- Turns with a motor's shaft and is gripped between two steel plates to hold it still.
- Grip: 672 N, on both faces. The plates' bores are 54 and 57 mm.
- Must hold 11.8 N m, with a reserve for changes in friction.
- Hub: twelve straight splines, 37 mm at the root, 43 mm at the tip, 4.6 mm wide. The disc slides on by hand from one end, and must float freely along it.
- Three fixed spacers stand round the disc, 7 mm in diameter on a 90 mm circle.
- With the brake released, the plates are 4.15 mm apart, and 0.15 mm of that is the working gap.
- Up to 5,000 rpm when released; dry, about 100 °C.
- 20,000 a year.

I make the whole disc of friction compound, fibre-filled with a phenolic binder. With no steel core there is nothing to rivet or bond, and little inertia. It is pressed in a heated die, then faced on both sides to 4 mm within 0.02 mm, because its thickness is part of the gap.

The outside is 82 mm, 0.5 mm clear of the spacers. The plates then grip it at a mean radius near 35 mm: 2 × 0.35 × 672 × 0.035 = 16.5 N m, and about 11.8 N m is left at a friction of 0.25, the lowest I can allow.

The splines are moulded in, with up to 0.15 mm of play so that the disc floats. At 16.5 N m each of the twelve flanks carries 69 N, about 11 MPa if all share. The edge that meets the hub first has a 0.5 mm lead-in on tips and flanks.

The model, in CadQuery:

```python
"""Friction disc."""

import cadquery as cq

DRAFT = 1.25  # degrees, on the disc's outside wall
DISC_D = 82
DISC_T = 4
DISC_STOCK = 0.3
SPLINES, SPLINE_ROOT_D, SPLINE_TIP_D, SPLINE_W, SPLINE_PLAY = 12, 37, 43, 4.6, 0.15
DISC_LEAD = 0.5


def spline_outline(play=0):
    return (
        cq.Sketch()
        .circle(SPLINE_ROOT_D / 2 + play)
        .parray(SPLINE_ROOT_D / 2, 0, 360, SPLINES)
        .rect(SPLINE_TIP_D - SPLINE_ROOT_D + 2 * play, SPLINE_W + 2 * play)
        .reset()
        .clean()
        .vertices()
        .fillet(0.5)
        .reset()
    )


def spline_lead(play, height):
    """The teeth, closing in at 45 degrees on tips and flanks."""
    return (
        cq.Workplane("XY")
        .polarArray(SPLINE_ROOT_D / 2, 0, 360, SPLINES)
        .rect(SPLINE_TIP_D - SPLINE_ROOT_D + 2 * play, SPLINE_W + 2 * play)
        .extrude(height, taper=45)
    )


def disc_moulding():
    """The friction disc before it is faced to thickness. Its splines have a lead-in at the front, which meets the hub first."""
    thickness = DISC_T + 2 * DISC_STOCK
    front = cq.Workplane("XY", origin=(0, 0, -DISC_STOCK))
    disc = front.circle(DISC_D / 2).extrude(thickness, taper=DRAFT)
    disc = disc.cut(front.placeSketch(spline_outline(SPLINE_PLAY)).extrude(thickness, taper=0.6))
    mouth = SPLINE_PLAY + DISC_LEAD + DISC_STOCK
    disc = disc.cut(spline_lead(mouth, mouth + 0.3).translate((0, 0, -DISC_STOCK)))
    return disc.cut(front.circle(SPLINE_ROOT_D / 2 + mouth).extrude(mouth, taper=45))


result = disc_moulding().intersect(cq.Workplane("XY").circle(DISC_D).extrude(DISC_T))
```
